- The post holds a fixed worm wheel above a slewing bearing and clamps that bearing's inner ring.
- Heights are from the inner ring's top face. The ring's bore is 50 and its outside 55.6.
- Below: a foot with a 25 mm bore, its top at −0.2. Four M4 screws rise from it on a 33 mm circle and end in the wheel.
- Above: the wheel, bore 25, underside at +10.25, 12 mm wide.
- Inside: a slip ring 22 mm across passes right through.
- Round it: a magnetic encoder ring, bore 40, 3 mm thick, read by a head that turns round it and spans +5.5 to +9.5.
- Load: 18 N m of wheel torque and 39 N m of tilting at the bearing.
- Indoors and dry, inside a closed base.
- Yearly need: 2.

One turned piece of 6061 can centre the foot, the encoder ring and the wheel on the same axis. A 2 mm spigot enters the foot and a 6 mm spigot enters the wheel, both 0.04 mm under 25 mm so that they come apart. The bore is 22.4 mm, which clears the slip ring.

A flange 54 mm across and 5 mm thick presses on the bearing. It stays inside the inner ring's 55.6 mm edge, so it can't rub on the turning side. Above it a 40 mm neck takes the encoder ring, which then lies from +5 to +8, in front of its head.

Four 4.5 mm holes let the screws pass to the wheel, so one set clamps foot, bearing, post and wheel. At 18 N m each screw position carries 18 / (4 × 0.0165) = 273 N sideways, by friction under clamping.

The model, in build123d:

```python
"""Wheel post. The top face of the bearing's inner ring is at z = 45."""

import math
from collections import namedtuple
from build123d import *

PITCH = {2: 0.4, 2.5: 0.45, 3: 0.5, 4: 0.7, 5: 0.8}  # ISO 261 coarse
CLEAR = {2: 2.2, 2.5: 2.9, 3: 3.4, 4: 4.5, 5: 5.5}  # ISO 273
SUNK_HEAD = 2.24  # ISO 10642, times the thread
SLIP = 0.04  # comes off a spigot or journal
LEAD_IN, EDGE = 0.5, 0.3
DISC_H = 30
FLANGE_Z = 30
DISC_Z = FLANGE_Z + 17
DISC_WALL = 2
DISC_TOP = DISC_Z + DISC_H
CEILING = DISC_TOP - DISC_WALL
SLEW, SLEW_Z = (50, 66, 8), FLANGE_Z + 7  # four-point bearing
SLEW_TOP = SLEW_Z + SLEW[2]
SLEW_SHOULDER = 54
POST_BORE, POST_PCD, POST_NECK, POST_WAY, POST_FLANGE = 25, 33, 40, 22.4, 5  # the flange clamps the bearing's inner ring
TABLE_TOP = FLANGE_Z + 17.5
PILLAR_L = CEILING - TABLE_TOP
DRIVE_Z = TABLE_TOP + PILLAR_L / 2  # half way up the wheel, where the upper spigot ends
BASE_WHEEL_W = 12
UP = (0, 0, 1)
UNDER = (Align.CENTER, Align.CENTER, Align.MAX)
Holes = namedtuple("Holes", "kind d depth way points through", defaults=(True,))  # kind: drill, flat, ream, tap or sink; way points out of the piece


def sin(degrees):
    return math.sin(math.radians(degrees))


def cos(degrees):
    return math.cos(math.radians(degrees))


def at(origin, z, x=None):
    return Location(Plane(origin, x_dir=x, z_dir=z))


def circle_of(d, angles, start=0):
    """Points on a bolt circle: at the angles listed, or so many evenly spaced."""
    angles = [start + 360 * k / angles for k in range(angles)] if isinstance(angles, int) else angles
    return [(d / 2 * cos(a), d / 2 * sin(a)) for a in angles]


def level(points, z):
    return [(x, y, z) for x, y in points]


def tap_runout(d):
    return 1.5 * PITCH[d] + 0.2


def bore(table):
    """Cuts a table of holes."""
    for h in table:
        with Locations(*[at(p, h.way) for p in h.points]):
            Cylinder((CLEAR[h.d] if h.kind == "sink" else h.d) / 2, h.depth, align=UNDER, mode=Mode.SUBTRACT)
            if h.kind == "sink":
                Cone(h.d / 2, SUNK_HEAD * h.d / 2, (SUNK_HEAD - 1) * h.d / 2, align=UNDER, mode=Mode.SUBTRACT)
            if h.kind == "tap" and not h.through:
                Cylinder((h.d - PITCH[h.d]) / 2, h.depth + tap_runout(h.d), align=UNDER, mode=Mode.SUBTRACT)


def contour(profile):
    """(radius, z) round a turned piece, from corners (diameter, z) or (diameter, z, chamfer)."""
    corners, points = [Vector(p[0] / 2, p[1]) for p in profile], []
    for k, (p, here) in enumerate(zip(profile, corners)):
        beside = (corners[k - 1], corners[(k + 1) % len(corners)])
        points += [here + (other - here).normalized() * p[2] for other in beside] if len(p) > 2 else [here]
    return [(p.X, p.Y) for p in points]


def half_section(profile):
    with BuildSketch(Plane.XZ) as section:
        Polygon(*contour(profile), align=None)
    return section.sketch


BASE_WHEEL_Z = DRIVE_Z - BASE_WHEEL_W / 2
POST_PROFILE = [(POST_WAY, SLEW_TOP - 2, EDGE), (POST_BORE - SLIP, SLEW_TOP - 2, LEAD_IN), (POST_BORE - SLIP, SLEW_TOP), (SLEW_SHOULDER, SLEW_TOP, EDGE), (SLEW_SHOULDER, SLEW_TOP + POST_FLANGE, 1),
                (POST_NECK - SLIP, SLEW_TOP + POST_FLANGE), (POST_NECK - SLIP, BASE_WHEEL_Z, LEAD_IN), (POST_BORE - SLIP, BASE_WHEEL_Z), (POST_BORE - SLIP, DRIVE_Z, LEAD_IN), (POST_WAY, DRIVE_Z, EDGE)]
POST_HOLES = [Holes("drill", CLEAR[4], BASE_WHEEL_Z - SLEW_TOP, UP, level(circle_of(POST_PCD, 4, 45), BASE_WHEEL_Z))]
profile = POST_PROFILE
table = POST_HOLES

with BuildPart() as piece:
    revolve(half_section(profile), Axis.Z)
    bore(table)

result = piece.part
```
